Each supply lead of a breaker accessory ends in a contact that grips a flat tab, 2.8 x 0.8 mm to IEC 61210. Lengths are from the contact's wire end.

- Lead: 0.52 mm² of stranded copper, 1.75 mm over the insulation; both must be gripped, without solder.
- Plastic cavity: tapers to 4.45 x 2.05 mm at a stop 19.6 mm along; then at least 3.05 x 2.45 mm of room up to 24.2 mm, where the tab enters on the axis.
- A window in one of the cavity's broad walls runs from 8.15 to 13.8 mm, 2.5 mm wide, centred 0.25 mm off the axis. Use it to lock the contact against a pull on the lead.
- With its lead on, the contact has to pass a hole of 8 x 7.3 mm.
- 35 mA continuous, 0.9 A for 80 ms.
- 100,000 a year, two to a product.

One strip of 0.3 mm brass can be crimp, channel and spring at once. Stamped in a progressive die on a carrier, it also feeds straight into a crimping machine. Spring temper is for the arms, tin for the contact faces.

The channel is 4.3 mm high and 1.98 mm wide outside, and its front edge meets the stop. At the wire end, 2 mm wings close round the insulation. Then a B crimp, 2.5 mm long, presses the 0.52 mm² of strands into 0.43 mm².

Two arms, 2.8 mm wide, lean in at 9° to a gap of about 0.4 mm and flare out again to lead the tab in. Flares 0.8 mm long would end at 24.12 mm and touch the cavity's end 0.02 mm before the channel's edge reaches its stop, so the spring arms would take the push. At 0.6 mm they end at 23.95 mm and stay 0.15 mm clear with the edge on its stop; their mouth is 1.2 mm wide, for a tab of 0.8 mm. The tab opens each by 0.2 mm. Grip is estimated at 3 N an arm, because the channel's walls yield with them. With rigid roots the brass would be overstressed, so the grip needs testing over repeated insertions.

A 6.5 mm tang, slotted free of one wall, springs into the window and takes the lead's pull.

The part in build123d (millimetres):

```python
"""Plug contact. One channel from the crimps to the two spring arms that grip the tab; a tang stands out of one wall."""

from math import radians
from build123d import *

STRIP = 0.3
CONTACT_H = 4.3
CHANNEL_W, CHANNEL_L, FOLD_R, KINK_R = 1.38, 19.5, 0.24, 0.45  # inside sizes
FOLD_Z, WALL_X, KINK_MID = STRIP + FOLD_R, (CHANNEL_W + STRIP) / 2, KINK_R + STRIP / 2
GRIP_L, GRIP_Z, GRIP_SHUT, GRIP_OPEN = 2, 1.35, 88, 20  # the wings round the insulation
CRIMP_Y0, CRIMP_Y1, CRIMP_MID = 3, 5.5, 0.34  # a B crimp: 0.43 mm2 of room for 0.52 mm2 of strands
NECK_Z, NECK_Y, STUB_L = 1, 6.3, 0.4
# The flares end short of the cavity's end, so that the channel's edge takes the push
ARM_W, ARM_ROOT, ARM_L, ARM_ANGLE, FLARE_L, FLARE = 2.8, 0.4, 3, 9, 0.6, 30  # the tab opens each arm by 0.2, against 3 N
TANG_Y, TANG_Z, TANG_L, TANG_W, TANG_SLOT, TANG_RISE = 14.8, 2.4, 6.5, 1.8, 0.3, 7.3


def prism(plane, points, start, end):
    """A polygon on a plane, extruded from start to end along the plane's normal."""
    with BuildPart() as part:
        with BuildSketch(plane.offset(start)):
            Polygon(*points, align=None)
        extrude(amount=end - start, dir=plane.z_dir)
    return part.part


def bent_strip(plane, start, width, *steps):
    """Contact strip whose middle line starts along the plane's y. A step is a length, or a (radius, angle) to the left."""
    with BuildPart() as part:
        with BuildSketch(plane):
            with BuildLine():
                at, way = Vector(start), Vector(0, 1)
                for step in steps:
                    line = JernArc(at, way, *step) if isinstance(step, tuple) else Line(at, at + way * step)
                    at, way = line @ 1, line % 1
            trace(line_width=STRIP)
        extrude(amount=width, dir=plane.z_dir)
    return part.part


def contact_wall(grip_z, crimp_z):
    """The upper edge of the channel's walls as (y, z), with the wings at these heights."""
    return [(0, grip_z), (GRIP_L, grip_z), (GRIP_L, NECK_Z), (CRIMP_Y0, NECK_Z), (CRIMP_Y0, crimp_z), (CRIMP_Y1, crimp_z),
            (CRIMP_Y1, NECK_Z), (NECK_Y, NECK_Z), (NECK_Y + 0.7, CONTACT_H), (CHANNEL_L, CONTACT_H)]


crimped = True

with BuildPart() as contact:
    add(bent_strip(Plane.XZ, (-WALL_X, -CONTACT_H), -CHANNEL_L, CONTACT_H - FOLD_Z, (FOLD_R + STRIP / 2, -90),
                   CHANNEL_W / 2 - FOLD_R), rotation=(0, 180, 0))
    add(prism(Plane.YZ, [(0, 0), *contact_wall(GRIP_Z, FOLD_Z), (CHANNEL_L, 0)], 0, CHANNEL_W), mode=Mode.INTERSECT)
    grip = [(WALL_X, GRIP_SHUT)] if crimped else [(KINK_MID, -GRIP_OPEN), radians(GRIP_SHUT) * WALL_X - radians(GRIP_OPEN) * KINK_MID]
    add(bent_strip(Plane.XZ, (WALL_X, GRIP_Z), -GRIP_L, *grip))
    crimp = (CRIMP_MID, 180) if crimped else radians(180) * CRIMP_MID
    add(bent_strip(Plane.XZ.offset(-CRIMP_Y1), (WALL_X, FOLD_Z), CRIMP_Y1 - CRIMP_Y0, crimp))
    add(bent_strip(Plane.XY.offset((CONTACT_H - ARM_W) / 2), (WALL_X, CHANNEL_L), ARM_W,
                   ARM_ROOT, (KINK_MID, ARM_ANGLE), ARM_L, (KINK_MID, -ARM_ANGLE - FLARE), FLARE_L))
    mirror(about=Plane.YZ)
    Box(CHANNEL_W - 2 * FOLD_R, STUB_L, STRIP, align=(Align.CENTER, Align.MAX, Align.MIN))  # what is left of the carrier's tie
    with Locations((-WALL_X, TANG_Y - TANG_L / 2, TANG_Z)):  # a slot round the tang lets it spring freely
        Box(2 * STRIP, TANG_L + 2 * TANG_SLOT, TANG_W + 2 * TANG_SLOT, mode=Mode.SUBTRACT)
    add(bent_strip(Plane.XY.offset(TANG_Z - TANG_W / 2), (WALL_X, -TANG_Y - TANG_SLOT), TANG_W,
                   TANG_SLOT, (KINK_MID, -TANG_RISE), TANG_L - radians(TANG_RISE) * KINK_MID), rotation=(0, 0, 180))

result = contact.part
```
